Design the round table that carries finished rice balls from a nigiri machine to the server.

- Balls are 53 long, 26 wide, 20 g, four at a time. They drop with their length along a radius, centred 52.5 from the axis, and must lie wholly on the table.
- It turns at 5 rpm on an upright spindle, 7.98 across. A cross pin, 3 across and 14 long, lies 3.8 below the spindle's tip.
- An overload device in the drive lets go at 0.4 N m.
- Below the tip: a fixed collar, 19 across, whose top is 9.5 down, and safety rests 55 to 57 from the axis, whose tops are 7 down. The table must clear both, yet settle on the rests when a hand leans on it.
- The nearest wall is 85.7 from the axis.
- Staff lift it off daily without tools, wash it, and put it back at any angle.
- Rice must not stick. 300 a year.

A ball reaches 52.5 + 26.5 = 79 from the axis, so the table is 160 across and leaves 1 at the rim. HDPE sheds rice, stands washing and turns easily. The slots are milled afterwards.

The disc is 8 thick with edges rounded to 2. It has a closed top, so no rice gets to the spindle. A hub, 32 across and 3 deep, lengthens the 8.05 socket to 9. The socket's floor rests on the spindle's tip; that puts the hub 0.5 above the collar, and the disc 1 above the rests.

Two crossed slots, 3.2 wide, take the pin. Their 45° lead-ins meet in ridges, so the table drops home at whatever angle it is put on. The pin itself lies between upright flanks, where torque can't lift the table. At 0.4 N m each end presses with 400 / 10.4 = 38 N along the 2.4 of flat flank between the socket and the slot's round end. The round pin touches it in a line, and dents it until the strip is about 0.6 wide, where 38 / (2.4 x 0.6) = 26 MPa is near HDPE's yield stress of about 25. The dent is then 0.3² / (2 x 1.5) = 0.03 deep, little beside the pin's play of 0.2 in the slot.

The model, in build123d:

```python
"""Turntable. Its origin is the middle of the hub's underside."""

from build123d import *

TABLE_D = 160
TABLE_T = 8
TABLE_EDGE_R = 2
TABLE_HUB_D, TABLE_HUB_H, TABLE_BORE, TABLE_SOCKET = 32, 3, 8.05, 9
CROSS_L, CROSS_W, CROSS_DEPTH, VEE_DEPTH = 16, 3.2, 7, 5.5


def rounded(corners):
    """A polygon of (x, y) or (x, y, radius) corners."""
    with BuildSketch() as outline:
        with BuildLine():
            Polyline([c[:2] for c in corners], close=True)
        make_face()
        for x, y, radius in (c for c in corners if len(c) == 3):
            fillet(outline.vertices().sort_by_distance((x, y, 0))[0], radius)
    face = outline.sketch.face()
    return Sketch([face if face.normal_at().Z > 0 else -face])


def section(profile):
    """The half section of a turned piece from its (radius, z) corners."""
    return Plane.XZ * rounded(profile)


top, r = TABLE_HUB_H + TABLE_T, TABLE_D / 2
with BuildPart() as table:
    revolve(section([(TABLE_BORE / 2 + 0.5, 0), (TABLE_HUB_D / 2, 0), (TABLE_HUB_D / 2, TABLE_HUB_H), (r, TABLE_HUB_H, TABLE_EDGE_R), (r, top, TABLE_EDGE_R), (0, top),
                     (0, TABLE_SOCKET), (TABLE_BORE / 2, TABLE_SOCKET), (TABLE_BORE / 2, 0.5)]), Axis.Z)
    # Crossed slots with upright flanks take the spindle's pin; their lead-ins meet in ridges, so that the table drops home at any angle
    for angle in (0, 90):
        with BuildSketch():
            SlotCenterToCenter(CROSS_L - CROSS_W, 2 * VEE_DEPTH, rotation=angle)
        extrude(amount=VEE_DEPTH - 1, taper=45, mode=Mode.SUBTRACT)
        with BuildSketch():
            SlotOverall(CROSS_L, CROSS_W, rotation=angle)
        extrude(amount=CROSS_DEPTH, mode=Mode.SUBTRACT)

result = table.part
```
